Design the right-hand end of the front fairing for a field robot. It keeps rain and mud off the bay behind it, and a tank slides out through its inner edge. 30 a year.

Datum: x from the robot's centreline, y rearward from the front beam's middle, z above the soil.

- It rests on the front beam's top, z 1,140, with M5 nuts at x 460, 755 and 1,050, y -10.
- A lip sloped at 29° has one more M5 nut at x 610, y -108, z 959.
- The centre fairing ends at x 388; leave a gap of 3 to 4 mm. A hatch covers the tank's opening, but not the seam above and below it.
- The tank, centred on x 390, is 334 mm wide and spans z 947 to 1,097. Its 48 mm filler neck reaches z 1,135 at the skin.
- The flank continues a side strip whose outer face is at x 1,096.
- An M18 distance sensor looks forward at x 630, z 1,021.
- Dark in colour, and up to 70 °C in the sun.

It is a large, thin, weatherproof shell, and 30 a year doesn't justify an injection mould. I vacuum form it in ASA, which stands sunlight, over a male tool. A 5 mm sheet draws down to about 3.35 mm. The top has 1.5° of draft, the flank 3°, and the outer edges a 9 mm radius. Round dimples decorate the corner.

Heat decides the fixing. From 20 to 70 °C the shell grows about 1.2 mm each way between the middle screw and the end ones. All the M5 screws therefore get 8 mm holes, with 1.5 mm of play. The edge at x 391.75 leaves a gap of about 3.5 mm to the centre fairing. Uncovered, this gap lets in rain and mud above the filler neck and below z 946. At each end a strip of 2 mm ASA, 20 mm wide, therefore lies over it outside, bent warm to the shell's profile and glued to this shell only so that both fairings can still grow. The lower strip starts about 2 mm behind the hatch, which so comes off freely; that much of the gap stays open, facing down.

The tank's half window is routed after forming: 169 mm from the tank's middle to the side, z 946 to 1,098.5. A narrower slot runs up to 1,136.5 for the neck. The sensor and screw holes are drilled in a jig.

CAD program (CadQuery, mm):

```python
"""Right wing."""

import math
import cadquery as cq

X, Y, Z = cq.Vector(1, 0, 0), cq.Vector(0, 1, 0), cq.Vector(0, 0, 1)


def sin(degrees):
    return math.sin(math.radians(degrees))


def cos(degrees):
    return math.cos(math.radians(degrees))


def tan(degrees):
    return math.tan(math.radians(degrees))


DECK = 1140  # top of the frame above the soil
BEAM = 40
BEAM_R = 3
RAIL_X = 1064
RAIL_OUT = RAIL_X + BEAM / 2
CHEEK_T = 12
NOSE_WALL = 3.35  # what a 5 mm sheet draws down to
NOSE_HALF = RAIL_OUT + CHEEK_T
NOSE_Y, NOSE_LOW, NOSE_R = -165, 905, 9
BROW_Z, CHIN_Z = 1052, 987  # the creases above and below its upright face
BROW, CHIN = 35, 29  # slopes of the faces beyond them
NOSE_SEAM_GAP = 3.5  # three formed sections, parted at the tanks' openings, each with room to grow in the sun
CORNER_X = 800
JOWL_AT, JOWL_N = (915, -107, 957), (0.69, -0.45, -0.57)  # the facet under each corner
CORNER_DIMPLES = [(1049, 1116, 18), (1016, 1103, 24), (978, 1087, 32), (931, 1066, 42), (875, 1042, 52),
                  (1068, 1110, 14), (1038, 1088, 24), (1005, 1062, 32), (963, 1030, 42), (911, 994, 52)]  # x, z, diameter
DIMPLE_BALL, DIMPLE_DEPTH = 0.9, 0.15  # radius and depth, in diameters
NOSE_SCREW_XS, NOSE_SCREW_Y, NOSE_SCREW_HOLE = (460, 755, 1050), -10, 8  # 1.5 of play each way; a wing's end screws need 1.2 at 70 C
NOSE_DRAFT, NOSE_SEAT = 1.5, BEAM_R - BEAM / 2  # its top rests on the front beam along y = NOSE_SEAT
NOSE_SCREW_Z = DECK + NOSE_WALL + (NOSE_SCREW_Y + 6 - NOSE_SEAT) * tan(NOSE_DRAFT)
BROW_N, CHIN_N = cq.Vector(0, -sin(BROW), cos(BROW)), cq.Vector(0, -sin(CHIN), -cos(CHIN))
HATCH_X = 390
WINDOW_W, WINDOW_LOW, WINDOW_HIGH, WINDOW_R = 338, 946, 1098.5, 9  # the tank passes
NECK_SLOT_W, NECK_SLOT_HIGH, NECK_SLOT_R = 52, 1136.5, 20  # and its filler neck
COVER_W, COVER_T, COVER_YS = 20, 2, (-43.5, -83)  # strips over the seam: they start behind the neck's slot, and 2 behind the hatch's lower edge
CHIN_SCREW_Y = -110
SONAR_X, SONAR_Z, SONAR_D = 630, 1021, 18
TRAY_LIP_X = 610


def trim(body, point, normal):
    """Cut away what lies beyond a plane, on the side of its normal."""
    return body.cut(cq.Workplane(cq.Plane(point, None, normal)).rect(5000, 5000).extrude(2000))


def nose_skin(inset, back):
    """The right half of the faceted body of the nose, inset from its outside, from its front to y = back."""
    facets = [
        ((0, NOSE_SEAT, DECK + NOSE_WALL), (0, -sin(NOSE_DRAFT), cos(NOSE_DRAFT))),
        ((0, NOSE_Y, BROW_Z), BROW_N.toTuple()),
        ((0, NOSE_Y, 0), (0, -1, 0)),
        ((0, NOSE_Y, CHIN_Z), CHIN_N.toTuple()),
        ((0, 0, NOSE_LOW), (0, -sin(3), -cos(3))),
        ((NOSE_HALF, 0, 0), (cos(3), -sin(3), 0)),
        ((CORNER_X, NOSE_Y, 0), (1, -2, 0)),
        (JOWL_AT, JOWL_N),
    ]
    skin = cq.Workplane(origin=(600, back - 200, SONAR_Z)).box(1200, 400, 400)
    for point, normal in facets:
        n = cq.Vector(*normal).normalized()
        skin = trim(skin, cq.Vector(*point) - n * inset, n)
    return (
        skin.edges()
        .filter(lambda e: e.Center().y < back - 1 and e.Center().x > 1)
        .fillet(NOSE_R - inset)
    )


def nose_body(inset=0, back=0, past=0):
    """The right wing of the nose as a solid: its outside, or, inset by its wall and run on past the seam, the tool that it is formed over."""
    draft = -0.1 if past else 0
    seam = cq.Vector(HATCH_X + NOSE_SEAM_GAP / 2 - past, NOSE_Y, 0)
    body = trim(nose_skin(inset, back), seam, cq.Vector(-1, draft, 0))
    n = cq.Vector(1, -2, 0).normalized()
    for x, z, d in CORNER_DIMPLES:
        centre = cq.Vector(x, NOSE_Y + (x - CORNER_X) / 2, z) + n * ((DIMPLE_BALL - DIMPLE_DEPTH) * d)
        body = body.cut(cq.Workplane(origin=centre.toTuple()).sphere(DIMPLE_BALL * d + inset))
    return body


def nose_holes():
    """Diameter, place and direction of each hole that is drilled after forming."""
    chin_z = CHIN_Z - (CHIN_SCREW_Y - NOSE_Y) * tan(CHIN)
    return [
        (SONAR_D, cq.Vector(SONAR_X, NOSE_Y, SONAR_Z), Y * -1),
        *[(NOSE_SCREW_HOLE, cq.Vector(x, NOSE_SCREW_Y, NOSE_SCREW_Z), Z) for x in NOSE_SCREW_XS],
        (NOSE_SCREW_HOLE, cq.Vector(TRAY_LIP_X, CHIN_SCREW_Y, chin_z), CHIN_N),
    ]


def opening(width, high, radius):
    """A rounded opening from WINDOW_LOW up, through the front of the nose."""
    depth, height = 5 - NOSE_Y, high - WINDOW_LOW
    return (
        cq.Workplane(origin=(HATCH_X, -depth / 2, WINDOW_LOW + height / 2))
        .box(width, depth, height)
        .edges("|Y")
        .fillet(radius)
    )


def nose_shell():
    """Each section has half of the window that a tank slides through."""
    shell = nose_body().cut(nose_body(NOSE_WALL, 5, 5))
    for d, point, normal in nose_holes():
        drill = (
            cq.Workplane(cq.Plane(point - normal * (NOSE_WALL + 1), X, normal))
            .circle(d / 2)
            .extrude(NOSE_WALL + 2)
        )
        shell = shell.cut(drill)
    window = opening(WINDOW_W, WINDOW_HIGH, WINDOW_R)
    neck_slot = opening(NECK_SLOT_W, NECK_SLOT_HIGH, NECK_SLOT_R)
    return shell.cut(window.union(neck_slot))


def seam_covers():
    """Two bent ASA strips outside, over the ends of the seam; glued to the wing only, they slide on the centre."""
    top = lambda y: DECK + NOSE_WALL + (y - NOSE_SEAT) * tan(NOSE_DRAFT) + COVER_T / cos(NOSE_DRAFT)
    brow = lambda y: BROW_Z + (y - NOSE_Y) * tan(BROW) + COVER_T / cos(BROW)
    chin = lambda y: CHIN_Z - (y - NOSE_Y) * tan(CHIN) - COVER_T / cos(CHIN)
    low = lambda y: NOSE_LOW - y * tan(3) - COVER_T / cos(3)
    ridge, heel = (top(0) - brow(0)) / (tan(BROW) - tan(NOSE_DRAFT)), (chin(0) - low(0)) / (tan(CHIN) - tan(3))  # where the strips bend
    upper, lower = COVER_YS
    return (
        cq.Workplane("YZ", origin=(HATCH_X, 0, 0))
        .polyline([(0, low(0)), (0, top(0)), (ridge, top(ridge)), (upper, brow(upper)), (lower, chin(lower)), (heel, low(heel))])
        .close()
        .extrude(COVER_W / 2, both=True)
        .edges(cq.selectors.NearestToPointSelector((HATCH_X, ridge, top(ridge))))
        .fillet(NOSE_R + COVER_T)
        .edges(cq.selectors.NearestToPointSelector((HATCH_X, heel, low(heel))))
        .fillet(NOSE_R + COVER_T)
        .cut(nose_skin(0, 0))
    )


def make_right_wing():
    return nose_shell().union(seam_covers())


result = make_right_wing()
```
